Two things must be gripped where an optical cable enters its plug: the yarn, which carries the load, and the jacket, which must neither slide nor twist. Distances in mm from the face of the anchor's flange, toward the cable.

- Anchor: Ø3.6 brass barrel, 3.0 long, with two shallow grooves; yarn 0.15 thick lies over it.
- Jacket: flat twin, 3.7 wide and 2.0 thick, beyond the barrel.
- The piece is threaded over the jacket first, then slid up to the flange over the yarn.
- Shells: bore Ø4.5 for the first 3.0; then room 6.05 wide and 4.6 high up to 4.3; from 4.3 to 5.7, a flat pocket 5.95 x 2.35 that may stop rotation. Beyond it a soft boot fits round the piece.
- Room ends at 7.8.
- Load: 90 N on the yarn.
- 200,000 a year.

One soft tube can grip both, so I cut a 7.7 mm length of brass tube, 4.5 x 0.3 mm, and close it in a two-step die. Its 3.9 mm bore passes the 3.7 mm jacket and just takes the barrel with its yarn.

The first 3.0 mm is closed round, to 4.4 mm outside, to press the yarn into the anchor's grooves. The bore comes to 3.8 mm on the 3.6 mm barrel, which leaves the 0.15 mm yarn 0.1 mm all round, and the end still enters the shells' 4.5 mm bore. Closing it to 4.3 x 4.2 mm would be too tight: the yarn would have 0.05 mm at the sides and nothing above and below, so the die would crush or cut it. Over the next 1.2 mm the tube changes shape. The last 3.5 mm is pressed flat to 5.75 x 2.25 mm outside. Inside it is 1.65 mm high, so it squeezes the 2.0 mm jacket by 0.35 mm and stops it sliding.

The start of the flat sits in the shells' pocket with 0.1 mm to spare in height and 0.2 mm in width, so the cable can't turn. The wall's length round the flat almost equals that of the round tube, so the brass is bent there, not stretched. How much the yarn holds is to be tested against 90 N.

CAD program (FreeCAD, mm):

```python
"""Crimp ring."""

import FreeCAD as App
import Part
from FreeCAD import Vector

ANCHOR_FLANGE_T = 1.0
ANCHOR_L = 4.0
TUBE_WALL = 0.3
RING_L = 7.7
# The closed end is 4.4 round; the slot needs the 0.02 between its sizes
RING_CLOSED, RING_ROUND, RING_STEP, RING_FLAT = (4.41, 4.39), ANCHOR_L - ANCHOR_FLANGE_T, 1.2, (5.75, 2.25)


def slot(x, length, width):
    """A slot outline across the X axis at x, its length along Y."""
    r = width / 2
    y = length / 2 - r
    p1, p2 = Vector(x, -y, r), Vector(x, y, r)
    p3, p4 = Vector(x, y, -r), Vector(x, -y, -r)
    return Part.Wire([
        Part.LineSegment(p1, p2).toShape(),
        Part.Arc(p2, Vector(x, y + r, 0), p3).toShape(),
        Part.LineSegment(p3, p4).toShape(),
        Part.Arc(p4, Vector(x, -y - r, 0), p1).toShape(),
    ])


def oval_loft(wall):
    """The ring's outline, inset by wall, through sections with half-round edges."""
    closed, flat = ([s - 2 * wall for s in size] for size in (RING_CLOSED, RING_FLAT))
    sections = [
        slot(0, *closed),
        slot(RING_ROUND, *closed),
        slot(RING_ROUND + RING_STEP, *flat),
        slot(RING_L, *flat),
    ]
    return Part.makeLoft(sections, True, True)


result = oval_loft(0).cut(oval_loft(TUBE_WALL))
Part.show(result)
```
